Two drone batteries, 1.78 kg each, lie side by side on a 3 mm aluminium deck with their centres 78.6 mm apart. Something must close the bay behind them, press a foam pad on each and come away by hand at every battery change. It must keep holding if a screw works loose. The deck has two M4 threads, 20 mm behind the packs and 106 mm apart, and may be slotted. They are clinch nuts from below, and their threads start 2.1 mm under the deck's top. The pads need 2 mm between pack and stop. Leads and pull loops hang behind the packs from 35 mm above the deck; sockets limit the width to 165 mm. The packs push with 35 N at 1 g in the van. We make 60 a year, for outdoor use.

The force is low, but a lost stop would lose the batteries, so the screws mustn't be the only hold. The upright is a 150 mm wide strip, 26 mm high, with a tab at each end that drops 7 mm into a slot in the deck. The tabs take the packs' push. With a 0.7 mm pitch, the thumb screws must be ten turns out before the tabs can lift clear. This takes M4x16 screws: less 5 mm of sleeve, 1.9 mm of sheet and 2.1 mm down to the threads, 7 mm are left to unscrew. Shorter ones would let go sooner.

Two feet, 33 mm wide and 26 mm long, carry the screws. Their 7.9 mm holes take clinched sleeves that keep the screws captive, so nothing drops in the grass.

It is laser-cut from 1.9 mm sheet, and both feet are bent in one stroke because they share one bend line. Aluminium 5052-H32 takes an inside radius equal to its thickness without cracking, which 6061-T6 wouldn't do safely.

CAD program (CadQuery, mm):

```python
"""Battery stop. An upright on two feet, whose tabs drop into the deck. It presses two foam pads on the packs, and lifts away with its captive screws; its face is x = 0."""

import cadquery as cq

SIDES = (1, -1)
SHEET = 1.9


def pair(x, y):
    return [(x, s * y) for s in SIDES]


PACK_L = 160
PACK_FRONT = -92
PACK_REAR = PACK_FRONT + PACK_L
LINER_FITTED = 2
STOP_W, STOP_H, STOP_L, STOP_SCREWS, STOP_X = 150, 26, 26, pair(88, 53), PACK_REAR + LINER_FITTED
STOP_FOOT, STOP_TAB, STOP_TAB_DROP = (30, 63), 8, 7  # the tabs hold the packs in until both screws are ten turns out
FERRULE_HOLE = 7.9


def stop_upright():
    """Seen along x, with a tab at each end."""
    half = STOP_W / 2
    right = [(half - STOP_TAB, 2 * SHEET), (half - STOP_TAB, -STOP_TAB_DROP), (half, -STOP_TAB_DROP), (half, STOP_H)]
    return (
        cq.Workplane("YZ")
        .polyline(right + [(-y, z) for y, z in reversed(right)])
        .close()
        .extrude(SHEET)
        .edges("|X").edges("<Z").fillet(2)
        .edges("|X").edges(">Z").fillet(4)
    )


inner, outer = STOP_FOOT
foot = (
    cq.Workplane("XZ")
    .polyline([(0, 0), (STOP_L, 0), (STOP_L, SHEET), (SHEET, SHEET), (SHEET, STOP_H), (0, STOP_H)])
    .close()
    .extrude((outer - inner) / 2, both=True)
    .edges("|Y and <X and <Z").fillet(2 * SHEET)
    .edges(cq.selectors.NearestToPointSelector((SHEET, 0, SHEET))).fillet(SHEET)
)

stop = stop_upright()
for s in SIDES:
    stop = stop.union(foot.translate((0, s * (inner + outer) / 2, 0)))
stop = (
    stop.copyWorkplane(cq.Workplane("XY", origin=(0, 0, SHEET)))
    .pushPoints([(x - STOP_X, y) for x, y in STOP_SCREWS])
    .hole(FERRULE_HOLE)
)

result = stop
```
